- Job: the middle hinge of a drone's aileron, and a rib that holds the wing's section next to the aileron's servo.
- The aileron is 696 mm long and turns ±20° on a 3 mm steel wire at x 60, z 599 (x aft, z up). Two other ribs hold the wire 353 mm to either side.
- The servo's pushrod acts 26 mm from this hinge, close beside the rib, with up to 135 N when the servo stalls.
- The aileron has a slot 5.2 mm wide, open toward the front, that reaches back to x 66.
- Skins' inner faces: about 35 mm apart at x -71 and 23 mm at x 40.
- Two spar caps, 16 x 3 mm, run along the skins at x -71.
- Two upright webs, 4 mm thick, have forward faces at x -73 and x 39.5. Both are slotted from above down to z 601.
- Bonded in place. Two per aircraft, 80 a year.

With the pushrod beside it, this rib takes nearly all of the 135 N. On a 3 mm wire in 4 mm plywood that is about 11 MPa of bearing pressure, which birch ply stands, so a plain laser-cut rib will do without a bush.

Four millimetres also leave 0.6 mm a side in the aileron's slot. The rib stops at x 52, and only a rounded lug, 10 mm high, goes on to x 65. It stays within the slot as the aileron swings. The hinge hole is 3.1 mm.

At the front the rib begins at the caps, with a step 16.1 mm long above and below, so that the caps run past unbroken. Slots of 4.1 mm, open at the bottom and ending at z 601, drop over the webs. A window 68 mm long between the webs saves weight and leaves about 7 mm of wood or more along each skin.

The part in OpenSCAD (millimetres):

```openscad
// Servo rib, drawn flat: x runs aft, y is the brief's z (up), and the thickness runs along z.

$fn = 96;

SIDES = [-1, 1];
GLUE = 0.2;  // bond line under every skin
PLAY = 0.1;  // a side at the caps, but in all in the slots for the webs
RIB = 4;
WING_ROOT = [165, -245, 460, 0.13];  // station, leading edge, chord, thickness
WING_END = [2080, -135, 245, 0.12];
WING_Z = 593;  // the section
CAMBER = 0.03;
WING_SKIN = 1;
EDGE = 1.1;
ROOT_Y = WING_ROOT[0];
END_Y = WING_END[0];
SPIGOT = 12;
MAIN_X = -95;
REAR_X = 28;
MAIN_SLEEVE = 44;
REAR_SLEEVE = 23;
MAIN_WEB_X = MAIN_X + MAIN_SLEEVE / 2;
REAR_WEB_X = REAR_X + REAR_SLEEVE / 2;
CAP_W = 16;
CAP_T = 3;
CRATE_Z = 601;
HINGE_RIB_YS = [1245, 1598, 1951];
HINGE_X = 60;
HINGE_Z = 599;
AILERON_WIRE = 3;

SPAR_YS = [ROOT_Y, END_Y - SPIGOT - GLUE];
CAP_X = MAIN_WEB_X + RIB / 2;

function steps(a, b, count) = [for (k = [0:count]) a + (b - a) * k / count];

// A point of the NACA four-digit kind, on the skin's outside.
function foil_at(wing, u) =
    let (
        chord = wing[2],
        s = u * u,
        r = abs(u),
        half = 5 * wing[3] * chord * (0.2969 * r - 0.126 * s - 0.3516 * pow(s, 2)
            + 0.2843 * pow(s, 3) - 0.1036 * pow(s, 4)) + EDGE * s
    )
    [wing[1] + chord * s,
     4 * CAMBER * chord * s * (1 - s) * (1.3 - 0.62 * s) + sign(u) * half];

// x and height of a section: u runs from -1 (trailing edge, below) by 0 (leading edge) to 1.
function foil(wing, u, depth = 0) =
    let (way = foil_at(wing, u + 1e-5) - foil_at(wing, u - 1e-5))
    foil_at(wing, u) + [way[1], -way[0]] / norm(way) * depth;

function wing_point(y, u, depth = 0) =
    let (f = (y - ROOT_Y) / (END_Y - ROOT_Y))
    [0, WING_Z] + foil(WING_ROOT, u, depth) * (1 - f) + foil(WING_END, u, depth) * f;

// Where the section passes x, between low and high.
function solve_u(x, y, depth, low, high, count = 30) =
    let (middle = (low + high) / 2)
    count == 0 ? middle
    : wing_point(y, middle, depth)[0] > x ? solve_u(x, y, depth, low, middle, count - 1)
    : solve_u(x, y, depth, middle, high, count - 1);

// The height of the upper (way 1) or lower (-1) skin's inside.
function wing_z(x, y, way, depth = WING_SKIN + GLUE) =
    wing_point(y, solve_u(x, y, depth, 0.1 * way, way), depth)[1];

// The heights at both ends of a straight edge that stays inside the skin between x0 and x1.
function straight_under(x0, x1, way) =
    let (
        heights = [for (y = steps(SPAR_YS[0], SPAR_YS[1], 8))
            min([for (x = [x0, x1]) way * wing_z(x, y, way, WING_SKIN + PLAY)])],
        line = steps(heights[0], heights[8], 8),
        sag = max([for (k = [0:8]) line[k] - heights[k]])
    )
    [way * (heights[0] - sag), way * (heights[8] - sag)];

// The upper or lower edge of the main web.
function spar_edge(y, way) =
    let (z = straight_under(CAP_X - CAP_W / 2, CAP_X + CAP_W / 2, way))
    z[0] + (z[1] - z[0]) * (y - SPAR_YS[0]) / (SPAR_YS[1] - SPAR_YS[0]) - way * CAP_T;

// The closed outline inside the skin, cut square at u = end.
module section(y, end = 1) {
    polygon([for (u = steps(-end, end, 240)) wing_point(y, u, WING_SKIN + GLUE)]);
}

module rounded_rectangle(size, r) {
    offset(r = r) square(size - [2 * r, 2 * r], center = true);
}

// A rib between two stations, with the notches for the caps, halving slots for the webs, and windows.
module rib_line(y, thickness, webs, windows, ends) {
    out = y + thickness;
    difference() {
        intersection() {
            section(out, 0.965);
            translate([(ends[0] + ends[1]) / 2, WING_Z])
                square([ends[1] - ends[0], 200], center = true);
        }
        for (x = webs)
            translate([x + RIB / 2, CRATE_Z - 25])
                square([RIB + PLAY, 50], center = true);
        for (way = SIDES)
            translate([CAP_X, spar_edge(out, way) + way * 10])
                square([CAP_W + 2 * PLAY, 20], center = true);
        for (w = windows) {
            xs = [w[0] + 6, w[1] - 6];
            low = max([for (x = xs) wing_z(x, y, -1)]) + 7;
            high = min([for (x = xs) wing_z(x, y, 1)]) - 7;
            translate([(w[0] + w[1]) / 2, (low + high) / 2])
                rounded_rectangle([w[1] - w[0], high - low], 5);
        }
    }
}

module slot(length, width) {
    hull()
        for (side = SIDES)
            translate([side * (length - width) / 2, 0]) circle(d = width);
}

y = HINGE_RIB_YS[1];
windows = [[-52, 16]];

linear_extrude(height = RIB)
    difference() {
        union() {
            difference() {
                rib_line(y, RIB, [MAIN_WEB_X, REAR_WEB_X], windows, [CAP_X - CAP_W / 2, 300]);
                translate([HINGE_X - 8 + 100, HINGE_Z]) square([200, 100], center = true);
            }
            // the hinge eye
            translate([HINGE_X - 4, HINGE_Z]) slot(18, 10);
        }
        translate([HINGE_X, HINGE_Z]) circle(r = AILERON_WIRE / 2 + 0.05);
    }
```
